- Air cylinder, jaw carrier and mount of a small sheet gripper on a moving arm, so light. Rear face z = 0; x toward the fixed jaw.
- Piston: 20 mm, between z = 11 and 30.5, 7 bar. Rod bush 10 mm, flange on z = 32.5. Rod seal 11.5 mm, z = 37 to 39.7.
- Plug: M24 x 1, shoulder z = 6, 21 mm seal seat, end z = 10.
- Jaws: 18.9 mm thick together, tail radius 29.5, on a 6 mm pin along y, z = 73.
- Sliders 6.92 x 8 mm travel from z = 51 to 64.
- 5 mm key: x = 8.1, z = 59, -y side, 820 N.
- Side plates: M4 at x = ±9, z = 52.5 and 72.5.
- Arm: rear 35 mm round, 14.5 long, 28.6 across flats, two 5 mm keyways; or, on -y, M4 at x = ±9 and 5 mm dowel, z = 36.5.
- Two M5 air ports.
- 3,000 a year.

Low mass and many accurate faces point to 6061-T6, milled from flat bar with the cylinder turned in it. The bore runs directly in the anodised body, so there is no liner.

The yoke gap is 19.1 mm, 0.1 clear of the jaws on each side. Walls of 5.35 mm bring the body to 29.8 mm and give the M4 plate screws their thread. The yoke's floor at z = 40.5 clears the tails by 3 mm. The side mounting holes fall in the solid metal between cylinder and yoke.

The front port meets a 24 mm groove at the cylinder's end, where the hone also runs out. The rear port would open onto the moving piston, so a 2 mm passage leads its air back to a notch at z = 10 to 12; a pressed ball closes the passage at the rear face. Both ports sit 10 mm off centre, because the tap drill then leaves 0.75 mm to the bore. The guide slots run 0.6 mm past the sliders at each end, so the walls never stop the stroke.

The model, in CadQuery:

```python
"""Body."""

import math
import cadquery as cq

BREAK = 0.3  # lead-ins and broken edges
M4 = 4
M4_DRILL = 3.3
M5 = 5
M5_DRILL = 4.2
PLATE_SCREW = (M4, 6, 7, 2.8, 2.5)
PLATE_W = 25.4
PLATE_T = 1.5
PLATE_Z = 62.5
PLATE_HOLES = (18, 20)
WIDTH = 38.4
BODY_X, BODY_Y, BODY_L = 28.6, WIDTH - 2 * (PLATE_T + PLATE_SCREW[3]), 81
BODY_CHAMFER = 0.5
REAR_D, REAR_L, LUG_L, KEYWAY = 35, 14.5, 13.5, 5  # round rear mounting
LUG_WALL = 1.2  # a lug's end and keyway flank stand upright so far, and are chamfered above
YOKE_X, YOKE_GAP, YOKE_FLOOR, YOKE_R = PLATE_W, 19.1, 40.5, 3.2
WAIST_Z, WAIST_R = (42, 46), 8
NOSE_Z, NOSE_X, NOSE_R = 76, 12, 6
MOUNT_Z, MOUNT_PITCH, DOWEL_D = 36.5, 18, 5  # side mounting: two M4 and a 5 H7 dowel hole
MOUNT_THREAD, MOUNT_DEPTH, DOWEL_DEPTH = 7, 8.5, 5.5
OPEN_PORT_Z, CLOSE_PORT_Z = 20.5, 31  # M5 x 0.8 air ports, ISO 16030
PORT_Y = 10
PORT_THREAD, PORT_DEPTH = 5.8, 7  # 4.6 of full thread and the tap's lead, for a fitting's 4 long stud
COUNTERSINK = 0.3  # on the radius, at the mouth of each thread
BORE, STROKE = 20, 13
BORE_END = 32.5
GALLERY_D = 24  # a groove at the cylinder's end: it opens into the front port, and the hone runs out in it
BUSH_OD = 10
BUSH_L = 5.5
BUSH_T = 1
SEAL_OD = 11.5
SEAL_GROOVE_W = 2.7
WIPER_HOLE = 9.2
PAD_T = 1
PASSAGE_D, PASSAGE_AT = 2, (-9, 11.5)  # from under the rear port's fitting back to the plug
BALL_SEAT_D = 2.45
BALL_SEAT_L = 3
NOTCH_D, NOTCH_W, NOTCH_OFFSET = 16, 2, 6.8  # opens the passage into the bore
PASSAGE_ANGLE = math.degrees(math.atan2(PASSAGE_AT[1], PASSAGE_AT[0]))
PLUG_THREAD = 24
PLUG_SHOULDER = 6
RELIEF_D, RELIEF_W = 24.3, 1.6
PLUG_SEAT_D = 21
PLUG_SEAT_END = 12.1
RING_LEAD = 1.1  # ramps that lead the O-rings into seat and bore
PISTON_T = 6.5
PIVOT_Z = 73
PIVOT_D = 6
PIN_PLAY = 0.05
OVERRUN = 0.6
GUIDE_W, GUIDE_R = 7, 2.1  # slots in the yoke walls
SLIDER_L = 8
KEY_AT = (8.1, -14)  # from the pivot: a stepped pin in the yoke wall holds the fixed jaw's tail
KEY_HEAD_D = DOWEL_D
CAM_CLOSED = 22
PISTON_Z = BORE_END - BUSH_T - PAD_T - STROKE - PISTON_T
PLUG_END = PISTON_Z - PAD_T
CAM_PIN_Z = PIVOT_Z - CAM_CLOSED
SEAL_Z = BORE_END + BUSH_L - BUSH_T
GUIDE_Z, GUIDE_L = CAM_PIN_Z + STROKE / 2, SLIDER_L + STROKE + 2 * OVERRUN


def polar(radius, degrees):
    return radius * math.cos(math.radians(degrees)), radius * math.sin(math.radians(degrees))


def turned(profile):
    """A solid of revolution about z from (radius, z) points."""
    return cq.Workplane("XZ").polyline(profile).close().revolve(360, (0, 0, 0), (0, 1, 0))


def drilled(d, depth, sink=0.0, angle=140):
    """What a drill takes out below z = 0: the hole, its point and a 90 degree countersink."""
    r = d / 2
    mouth = [(0, 0), (r + sink, 0), (r, -sink)] if sink else [(0, 0), (r, 0)]
    point = [(r, -depth), (0, -depth - r / math.tan(math.radians(angle / 2)))]
    return turned([*mouth, *point])


def placed(tool, plane, points):
    """Copies of the tool at points on the plane."""
    return cq.Workplane(plane).pushPoints(points).eachpoint(lambda loc: tool.val().moved(loc), True)


def body_outline():
    """The block and yoke, seen along y."""
    half = [(BODY_X / 2, REAR_L), (BODY_X / 2, WAIST_Z[0]), (YOKE_X / 2, WAIST_Z[1]), (YOKE_X / 2, NOSE_Z), (NOSE_X / 2, BODY_L)]
    return [*half, *[(-x, z) for x, z in reversed(half)]]


def bore_profile():
    """From the rear: plug thread, relief, plug seat, cylinder, gallery, the bush's seat, the seal's groove and the wiper's hole."""
    relief_z, gallery_z, heel_z = PLUG_SHOULDER - RELIEF_W, BORE_END - RELIEF_W, SEAL_Z + SEAL_GROOVE_W
    return [(PLUG_THREAD / 2 + BREAK, 0), (PLUG_THREAD / 2, BREAK), (PLUG_THREAD / 2, relief_z), (RELIEF_D / 2, relief_z), (RELIEF_D / 2, PLUG_SHOULDER),
            (PLUG_SEAT_D / 2 + BREAK, PLUG_SHOULDER), (PLUG_SEAT_D / 2, PLUG_SHOULDER + RING_LEAD), (PLUG_SEAT_D / 2, PLUG_SEAT_END), (BORE / 2, PLUG_SEAT_END + RING_LEAD),
            (BORE / 2, gallery_z), (GALLERY_D / 2, gallery_z), (GALLERY_D / 2, BORE_END), (BUSH_OD / 2 + BREAK, BORE_END), (BUSH_OD / 2, BORE_END + BREAK),
            (BUSH_OD / 2, SEAL_Z), (SEAL_OD / 2, SEAL_Z), (SEAL_OD / 2, heel_z), (WIPER_HOLE / 2, heel_z), (WIPER_HOLE / 2, YOKE_FLOOR)]


PLATE_SCREWS_AT = [(i * PLATE_HOLES[0] / 2, PLATE_Z + j * PLATE_HOLES[1] / 2) for j in (-1, 1) for i in (-1, 1)]
MOUNTS_AT = [(-MOUNT_PITCH / 2, MOUNT_Z), (MOUNT_PITCH / 2, MOUNT_Z)]
PORTS_AT = [(PORT_Y, OPEN_PORT_Z), (-PORT_Y, CLOSE_PORT_Z)]
KEY_HOLE_AT = (KEY_AT[0], PIVOT_Z + KEY_AT[1])

cylinder = turned([(0, 0), *bore_profile(), (0, YOKE_FLOOR)])
sides = [cq.Plane(origin=(0, side * BODY_Y / 2, 0), xDir=(1, 0, 0), normal=(0, side, 0)) for side in (-1, 1)]
port_face = cq.Plane(origin=(-BODY_X / 2, 0, 0), xDir=(0, 0, 1), normal=(-1, 0, 0))
rear_face = cq.Plane(origin=(*PASSAGE_AT, 0), xDir=(1, 0, 0), normal=(0, 0, -1))
wall, brow, run = (BODY_Y - YOKE_GAP) / 2, BODY_Y / 2 + LUG_WALL, (REAR_D - BODY_Y) / 2

# the lugs' ends and their keyways, with the chamfers along them
lug_end = (
    cq.Workplane("YZ", origin=(-REAR_D / 2, 0, 0))
    .polyline([(BODY_Y / 2, LUG_L), (brow, LUG_L), (brow + run, LUG_L - run), (brow + run, REAR_L + 1), (BODY_Y / 2, REAR_L + 1)])
    .close()
    .extrude(REAR_D)
)
keyway = (
    cq.Workplane("XY")
    .polyline([(KEYWAY / 2, BODY_Y / 2), (KEYWAY / 2, brow), (KEYWAY / 2 + run, brow + run),
               (-KEYWAY / 2 - run, brow + run), (-KEYWAY / 2, brow), (-KEYWAY / 2, BODY_Y / 2)])
    .close()
    .extrude(REAR_L)
)
rear = (
    cq.Workplane("XY")
    .circle(REAR_D / 2)
    .extrude(REAR_L)
    .faces("<Z")
    .edges()
    .chamfer(BODY_CHAMFER)
    .intersect(cq.Workplane("XY").box(BODY_X, 2 * REAR_D, REAR_L, centered=(True, True, False)))
)
for tool in (lug_end, keyway):
    rear = rear.cut(tool).cut(tool.mirror("XZ"))

body = (
    cq.Workplane("XZ", origin=(0, BODY_Y / 2, 0))
    .polyline(body_outline())
    .close()
    .extrude(BODY_Y)
    .edges("|Y")
    .filter(lambda e: abs(e.Center().z - WAIST_Z[1]) < 0.01)
    .fillet(WAIST_R)
    .edges("|Y and >Z")
    .fillet(NOSE_R)
    .faces("|Y")
    .edges("not <Z")
    .chamfer(BODY_CHAMFER)
    .union(rear)
)

# the yoke's gap
gap = (
    cq.Workplane("XY", origin=(0, 0, YOKE_FLOOR))
    .box(2 * BODY_X, YOKE_GAP, BODY_L, centered=(True, True, False))
    .edges("|X")
    .fillet(YOKE_R)
)
slot = (
    cq.Workplane("XY", origin=(0, 0, GUIDE_Z))
    .box(GUIDE_W, 2 * BODY_Y, GUIDE_L)
    .edges("|Y")
    .fillet(GUIDE_R)
)
pivot = cq.Workplane("XZ", origin=(0, BODY_Y, PIVOT_Z)).circle((PIVOT_D + PIN_PLAY) / 2).extrude(2 * BODY_Y)
body = body.cut(gap).cut(slot).cut(pivot).cut(cylinder)

for face, up in zip(sides, (1, -1)):
    body = body.cut(placed(drilled(M4, wall + 1, COUNTERSINK), face, [(x, up * z) for x, z in PLATE_SCREWS_AT]))
    body = body.cut(placed(drilled(PIVOT_D + PIN_PLAY, 1, BREAK), face, [(0, up * PIVOT_Z)]))

body = (
    body
    .cut(placed(drilled(M4, MOUNT_THREAD, COUNTERSINK, 180), sides[0], MOUNTS_AT))
    .cut(placed(drilled(M4_DRILL, MOUNT_DEPTH), sides[0], MOUNTS_AT))
    .cut(placed(drilled(DOWEL_D, DOWEL_DEPTH, BREAK), sides[0], [(0, MOUNT_Z)]))
    .cut(placed(drilled(KEY_HEAD_D, wall + 1, BREAK), sides[0], [KEY_HOLE_AT]))
)

ports = [(z, y) for y, z in PORTS_AT]
body = (
    body
    .cut(placed(drilled(M5, PORT_THREAD, COUNTERSINK, 180), port_face, ports))
    .cut(placed(drilled(M5_DRILL, PORT_DEPTH), port_face, ports))
    .cut(placed(drilled(PASSAGE_D, OPEN_PORT_Z), rear_face, [(0, 0)]))
    .cut(placed(drilled(BALL_SEAT_D, BALL_SEAT_L, BREAK / 2, 180), rear_face, [(0, 0)]))
)

notch = (
    cq.Workplane("XY", origin=(*polar(NOTCH_OFFSET, PASSAGE_ANGLE), PLUG_END))
    .circle(NOTCH_D / 2)
    .extrude(NOTCH_W)
)
result = body.cut(notch)
```
